Between the roll joint and the wrist of an indoor robot arm sits its forearm, 300 a year. From the wrist axis (y across, x forwards, z up), a neck meets it at x −161 with four M5 screws at y and z ±30.5, dowels at z ±34 and five lines in a 42 mm rubber insert; a near plate at y −39, on four M4 screws and two 4 mm dowels, brings the drive and a 38 mm square motor at x −102, reaching to y 42; a hollow 37 mm journal with a 51 x 3 mm flange, flush at y 53, holds the wrist's far side. One line runs out over the far arm and in through the journal, under a cover on six M3 screws, and a 3 mm gauge pin through that arm sets the wrist's zero. The wrist is 68 mm wide, from y −30 to 38, sweeps a 60 mm radius and bends 110° each way to a 5 mm stop pin 24.5 mm behind its axis; an outlet block 44 mm wide sits at z 37.5 from x −158 to −114, fed from inside, and torque peaks at 36 N m in the bend and 50 N m in roll.

I need a box for the motor and lines at the back and an open fork at the front, which suits a cored sand casting in A356. The near fork arm is the separate plate, so the wrist can be laid in from the side.

The gap's rear wall stands 66 mm from the wrist axis, 6 mm beyond the wrist's sweep. The far arm is 13 mm thick, bored for the journal and recessed for its flange. The stop pin's hole lies under that flange, so it starts 3 mm down, and it is reamed to 4.98 mm for a press fit.

A 59 x 42 mm window in the far wall lets the 38 mm motor out without disturbing the wrist. The rear face has the neck's threads and dowel holes round a 40 mm passage that squeezes the 42 mm insert. On top, a milled flat carries the outlet block over a 19 x 36 mm opening for its tubes and cable. Machined faces get 2 mm of stock, and walls along the pull 1.2° of draft.

CAD program (build123d, mm):

```python
"""Forearm."""

import math
from collections import namedtuple
from functools import cache
from build123d import *

FORE_LONG = 352
J5_RANGE = [-90 - 110, -90 + 110]
FRONT, FAR, UP = Vector(1, 0, 0), Vector(0, 1, 0), Vector(0, 0, 1)
BACK = -FRONT
NEAR = -FAR
STOCK = 2  # on cast faces that are machined
DRAFT = math.tan(math.radians(1.2))  # on walls that leave sand
PRINT = 22  # length of a core print
CORNER = 3  # radius of cored corners
LEAD_IN = 0.5
Thread = namedtuple("Thread", "pitch clear head sink")
METRIC = {2: Thread(0.4, 2.4, 3.8, 4.4), 2.5: Thread(0.45, 2.9, 4.5, 5.2), 3: Thread(0.5, 3.4, 5.5, 6.2), 4: Thread(0.7, 4.5, 7, 8),
          5: Thread(0.8, 5.5, 8.5, 9.5), 6: Thread(1, 6.6, 10, 11), 8: Thread(1.25, 9, 13, 15), 10: Thread(1.5, 11, 16, 22)}
BEARINGS = {"686": (6, 13, 5), "6900": (10, 22, 6), "6901": (12, 24, 6),
            "6805": (25, 37, 7), "6808": (40, 52, 7), "6809": (45, 58, 7)}  # ISO 15: bore, outside, width


def arcs(outline):
    """Centre, radius, start, middle and end of each arc."""
    heads = [math.atan2(b[1] - a[1], b[0] - a[0]) - math.asin((b[2] - a[2]) / math.dist(a[:2], b[:2])) for a, b in zip(outline, outline[1:] + outline[:1])]
    found = []
    for (u, v, r), come, go in zip(outline, heads[-1:] + heads, heads):
        turn = (go - come) % math.tau if r > 0 else -((come - go) % math.tau)
        found.append(((u, v), r, *[(u + r * math.sin(t), v - r * math.cos(t)) for t in (come, come + turn / 2, come + turn)]))
    return found


def slot_arcs(radius, start, end, wide):
    """The same for a slot that follows a circle about the origin, from one angle to another."""
    r, angles = wide / 2, (start, (start + end) / 2, end)
    head, tail = [(polar(radius, a), r, *[polar(r, a + turn + k, polar(radius, a)) for k in (0, 90, 180)]) for a, turn in ((end, 0), (start, 180))]
    return [((0, 0), radius + r, *[polar(radius + r, a) for a in angles]), head, ((0, 0), r - radius, *[polar(radius - r, a) for a in angles[::-1]]), tail]


def sketch(plane, outline):
    bends = [[plane.from_local_coords(p) for p in arc[2:]] for arc in arcs(outline)]
    edges = [e for a, b in zip(bends, bends[1:] + bends[:1]) for e in (Edge.make_three_point_arc(*a), Edge.make_line(a[2], b[0]))]
    return Face(Wire(edges))


def inset(outline, by):
    return [(u, v, r - by) for u, v, r in outline]


def oblong(u0, v0, u1, v1, r):
    return [(u0 + r, v0 + r, r), (u1 - r, v0 + r, r), (u1 - r, v1 - r, r), (u0 + r, v1 - r, r)]


def mirrored_v(half):
    """The upper half, from right to left, and its mirror image."""
    return half + [(u, -v, r) for u, v, r in reversed(half) if v]


def polar(r, angle, centre=(0, 0)):
    return centre[0] + r * math.cos(math.radians(angle)), centre[1] + r * math.sin(math.radians(angle))


def circle_of(pcd, count, start=0, centre=(0, 0)):
    return [polar(pcd / 2, start + 360 * k / count, centre) for k in range(count)]


def side(y):
    """The plane at y, with u along x and v along z."""
    return Plane.XZ.offset(-y)


def level(z):
    return Plane.XY.offset(z)


def across(x):
    """The plane at x, with u along y and v along z."""
    return Plane.YZ.offset(x)


def lofted(sections, smooth=False):
    return Solid.make_loft([sketch(plane, outline).outer_wire() for plane, outline in sections], ruled=not smooth)


def drafted(outline, true_at, y0, y1):
    """An outline from y0 to y1, widest at the parting y = 0 and of its true size at y = true_at."""
    return lofted([(side(y), inset(outline, (abs(y) - true_at) * DRAFT)) for y in ((y0, 0, y1) if y0 < 0 < y1 else (y0, y1))])


def flank(middle, face, y0, y1, before=0, beyond=STOCK):
    """The rounded side of a link, from the outline middle at y0 to the outline face at y1."""
    wide, sections = abs(y1 - y0), []
    for k in range(5):
        s = (-before + (before + wide + beyond) * k / 4) / wide
        t = 0.3 * s + 0.7 * max(s, 0) ** 2.5
        sections.append((side(y0 + (y1 - y0) * s), [tuple(a + (b - a) * t for a, b in zip(p, q)) for p, q in zip(middle, face)]))
    return lofted(sections, smooth=True)


def section(points):
    """Half of a round piece's section, as (r, z)."""
    return Face(Wire.make_polygon([(r, 0, z) for r, z in points]))


Cut = namedtuple("Cut", "kind note at way d depth outline plane cored fine", defaults=(0, 0, None, None, 0, 0))


def spots(plane, points):
    return [plane.from_local_coords(p) for p in points]


def faced(note, at, way):
    return [Cut("face", note, Vector(at), way)]


def tapped(note, places, way, m, depth, fine=0):
    """fine: the pitch, if it is not the coarse one."""
    return [Cut("tap", note, Vector(p), way, m, depth, fine=fine) for p in places]


def reamed(note, places, way, d, depth):
    return [Cut("ream", note, Vector(p), way, d, depth) for p in places]


def sunk(note, places, way, d, depth):
    return [Cut("sink", note, Vector(p), way, d, depth) for p in places]


def milled(note, at, way, d, depth, cored=0):
    return [Cut("round", note, Vector(at), way, d, depth, cored=cored)]


def bored(note, at, way, d, depth, cored=0):
    return [Cut("bore", note, Vector(at), way, d, depth, cored=cored)]


def pocket(note, plane, way, outline, depth, cored=0):
    """cored: the width of metal inside the outline, where the middle is open already."""
    return [Cut("pocket", note, plane.origin, way, 0, depth, outline, plane, cored)]


def core_hole(cut):
    """Diameter and depth of the drilling under a thread or a reamed hole."""
    if cut.kind == "tap":
        pitch = cut.fine or METRIC[cut.d].pitch
        return round(cut.d - pitch, 2) if cut.d <= 3 else round(cut.d - pitch + 0.01, 1), cut.depth + 2 * pitch
    return round(cut.d - 0.2, 1), cut.depth + 1


def cutter(cut):
    """What a feature takes away."""
    mouth, r, deep = Plane(cut.at, z_dir=cut.way), cut.d / 2, -cut.depth
    point = math.tan(math.radians(20))
    if cut.kind == "face":
        return Solid.make_box(800, 800, 60, mouth.shift_origin(mouth.from_local_coords((-400, -400))))
    if cut.kind == "pocket":
        return Solid.extrude(sketch(cut.plane, cut.outline), cut.way * deep)
    if cut.kind == "groove":
        edges = [Edge.make_three_point_arc(*spots(cut.plane, arc[2:])) for arc in slot_arcs(*cut.outline, cut.d)]
        return Solid.extrude(Face(Wire(edges)), cut.way * deep)
    if cut.kind == "drill":
        points = [(r, 0), (r, deep), (0, deep - r * point)]
    elif cut.kind in ("tap", "ream"):
        core, under = core_hole(cut)
        points = [(r, 0), (r, deep), (core / 2, deep), (core / 2, -under), (0, -under - core / 2 * point)]
    elif cut.kind == "bore":
        points = [(r + LEAD_IN, 0), (r, -LEAD_IN), (r, deep), (0, deep)]
    else:
        points = [(r, 0), (r, deep), (0, deep)]
    return Solid.revolve(section([(0, 0), *points]), 360, Axis.Z).moved(mouth.location)


def features(cuts):
    """The cutters, gathered by what they are for."""
    return [[cutter(cut) for cut in cuts if cut.note == note] for note in dict.fromkeys(cut.note for cut in cuts)]


Motor = namedtuple("Motor", "name size corner pcd screw tie tie_long pilot stator stack ends rotor seat shaft flat_from bearing wall shield brake brake_long brake_pcd brake_screw cap lead bush socket_y rating")
SMALL = Motor("38", 38, 4, 45, 3, 2.5, 12, 17, 33, 20, 3.5, 17, 8, 6, 9, "686", 6, 5.5, 32, 14, 26, 2, 37, 0.95, 3.2, 10.5, "200 V 80 W 0.18 N m")
Reducer = namedtuple("Reducer", "name kind limits outside case long spline flex flange thick pilot seat pcd count screw screw_long sink out_pcd out_count out_screw pin spigot oring grams")
SIZE_17 = Reducer("17", "flat", (16, 27, 37), 62, 18, 20, 6.5, 43, 36, 7.5, "686", 8, 54, 8, 3, 20, 4, 26, 8, 3, 3, 0, 46, (75, 135, 52, 22, 48))
Pulley = namedtuple("Pulley", "teeth bore wide screw flanged hub", defaults=(False, 0))  # only the motors' pulleys have flanges, so a belt slides off sideways
P24 = Pulley(24, 6, 8.5, 3, True)
P30 = Pulley(30, 6, 8.5, 3)
Trunnion = namedtuple("Trunnion", "bearing flange pcd bore long lip")
WRIST_TRUNNION = Trunnion("6805", 51, 44, 20, 22, 33)
TRUNNION_FLANGE = 3
Stop = namedtuple("Stop", "at angle d long sleeve travel")
WRIST_STOP = Stop(24.5, 180, 5, 16, 7, J5_RANGE)
STOP_GRIP = 0.02  # the pin's hole is reamed so much under size, for a press fit that bears its knocks
WRIST_GAUGE = (28.5, 230, 3)
Bend = namedtuple("Bend", "child inner outer seat web reducer bearing motor motor_at wheel pinion trunnion gauge stop")
J5 = Bend(38, 39, 53, 45, 2.7, SIZE_17, "686", SMALL, (-102, 0), P30, P24, WRIST_TRUNNION, WRIST_GAUGE, WRIST_STOP)
COVER_SCREW = 3
DOWEL = 4
DOWEL_LONG = 12


def trunnion_holes(t):
    return circle_of(t.pcd, 4, 45)


def stop_top(j):
    """A stop pin that reaches under the trunnion's flange is sunk below it."""
    return j.outer - TRUNNION_FLANGE * (j.stop.at - j.stop.d / 2 < j.trunnion.flange / 2)


def fork_cuts(j, screws, m, dowels, cover, centre=(0, 0)):
    """The threads and dowel holes for the near plate, and the far arm's seats and holes."""
    t, s, shift, thick = j.trunnion, j.stop, Vector(centre[0], 0, centre[1]), j.outer - j.inner
    inner, outer = [Plane(side(y).origin + shift, x_dir=FRONT, z_dir=NEAR) for y in (-j.inner, j.outer)]
    cuts = (faced("far cover face", outer.origin, FAR)
            + milled("trunnion flange", outer.origin, FAR, t.flange + 0.4, TRUNNION_FLANGE)
            + bored("trunnion seat", outer.origin + NEAR * TRUNNION_FLANGE, FAR, BEARINGS[t.bearing][1], thick - TRUNNION_FLANGE)
            + tapped("trunnion screws", [p + NEAR * TRUNNION_FLANGE for p in spots(outer, trunnion_holes(t))], FAR, 3, 6)
            + tapped("far cover screws", spots(outer, cover), FAR, COVER_SCREW, 6.5)
            + reamed("gauge pin", spots(outer, [polar(*j.gauge[:2])]), FAR, j.gauge[2], thick)
            + tapped("plate screws", spots(inner, screws), NEAR, m, 2 * m + 2)
            + reamed("dowels", spots(inner, dowels), NEAR, DOWEL, DOWEL_LONG / 2 + 1))
    if s:
        place, below = [polar(s.at, s.angle)], j.outer - stop_top(j)
        cuts += sunk("spot for the stop pin", spots(outer, place), FAR, METRIC[3].sink, below) * bool(below) + reamed("stop pin", spots(outer.offset(below), place), FAR, s.d - STOP_GRIP, thick - below)
    return cuts


NECK_TO = 191
NECK_BOLTS = [(y, z) for y in (-30.5, 30.5) for z in (-30.5, 30.5)]
NECK_DOWELS = [(0, -34), (0, 34)]
FORE_BACK = NECK_TO - FORE_LONG
FOREARM = mirrored_v([(0, 0, 33.5), (-20, 93.8, -60), (-72, 3.5, 40), (-157.5, 33, 6)])
FOREARM_FACE = mirrored_v([(0, 0, 32.2), (-20, 92.5, -60), (-72, 2.2, 40), (-155.5, 31.5, 6)])
FOREARM_GAP = [(-70, -56, 8), (40, -48, 8), (40, 48, 8), (-70, 56, 8), (-74, 34, -8), (-74, -34, -8)]
FOREARM_ROOM = mirrored_v([(-86, 21, 12), (-111, 26, 6), (-125, 30, -6), (-147, 18, 6)])
FOREARM_WINDOW = oblong(-140, -21, -81, 21, 7)
FOREARM_SCREWS, FOREARM_DOWELS = [(x, s * z) for s in (-1, 1) for x, z in ((-128, 31), (-77, 35.5))], [(-139, -30), (-139, 30)]
FOREARM_COVER_SCREWS = [(28.5, 0, 0), (-6, 28, 90), (-6, -28, -90), (-93, 36, 95), (-93, -36, -95), (-155, 0, 180)]
FOREARM_COVER_HOLES = [p[:2] for p in FOREARM_COVER_SCREWS]
OUTLET_Z = 37.5
OUTLET_TO = -114
OUTLET_WIDE = 44
OUTLET_SCREWS = [(-152, -12), (-152, 12)]
FORE_PASSAGE = 40
FOREARM_CUTS = (
    faced("joint face", (0, -J5.inner, 0), NEAR) + faced("rear face", (FORE_BACK, 0, 0), BACK)
    + fork_cuts(J5, FOREARM_SCREWS, 4, FOREARM_DOWELS, FOREARM_COVER_HOLES)
    + milled("cable passage", (FORE_BACK, 0, 0), BACK, FORE_PASSAGE, 12)
    + tapped("neck screws", spots(across(FORE_BACK), NECK_BOLTS), BACK, 5, 11.5)
    + reamed("neck dowels", spots(across(FORE_BACK), NECK_DOWELS), BACK, DOWEL, 6)
    + pocket("outlet seat", level(OUTLET_Z + 6), UP, oblong(FORE_BACK - 8, -OUTLET_WIDE / 2 - 2, OUTLET_TO + 2, OUTLET_WIDE / 2 + 2, 6.5), 6)
    + pocket("outlet passage", level(OUTLET_Z), UP, oblong(-142, -18, -123, 18, 5.5), 16)
    + tapped("outlet screws", spots(level(OUTLET_Z), OUTLET_SCREWS), UP, 3, 7.5))


def eased(core, *ends):
    """A core with the edges of its closed ends, at these y, rounded."""
    return core.fillet(CORNER, [e for e in core.edges() if e.bounding_box().size.Y < 0.01 and any(abs(e.center().Y - y) < 0.01 for y in ends)])


def fork_blank(j, middle, face):
    with BuildPart() as blank:
        add(drafted(middle, j.inner, -j.inner - STOCK, j.inner))
        add(flank(middle, face, j.inner, j.outer))
    return blank.part


def fork_cores(j, room, window, gap, far_wall):
    with BuildPart() as core:
        add(eased(drafted(room, j.inner, -j.inner - STOCK - PRINT, j.outer - far_wall), j.outer - far_wall))
        add(drafted(window, j.outer, j.inner - 20, j.outer + STOCK + PRINT))
    return [core.part, eased(drafted(gap, j.inner, -j.inner - STOCK - PRINT, j.inner + 1), j.inner + 1)]


@cache
def forearm_blank():
    return fork_blank(J5, FOREARM, FOREARM_FACE)


@cache
def forearm_cores():
    return fork_cores(J5, FOREARM_ROOM, FOREARM_WINDOW, FOREARM_GAP, 7)


blank = forearm_blank()
cores = forearm_cores()
cuts = FOREARM_CUTS

with BuildPart() as piece:
    add(blank)
    for core in cores:
        add(core, mode=Mode.SUBTRACT)
    for feature in features(cuts):
        add(feature, mode=Mode.SUBTRACT)

result = piece.part
```
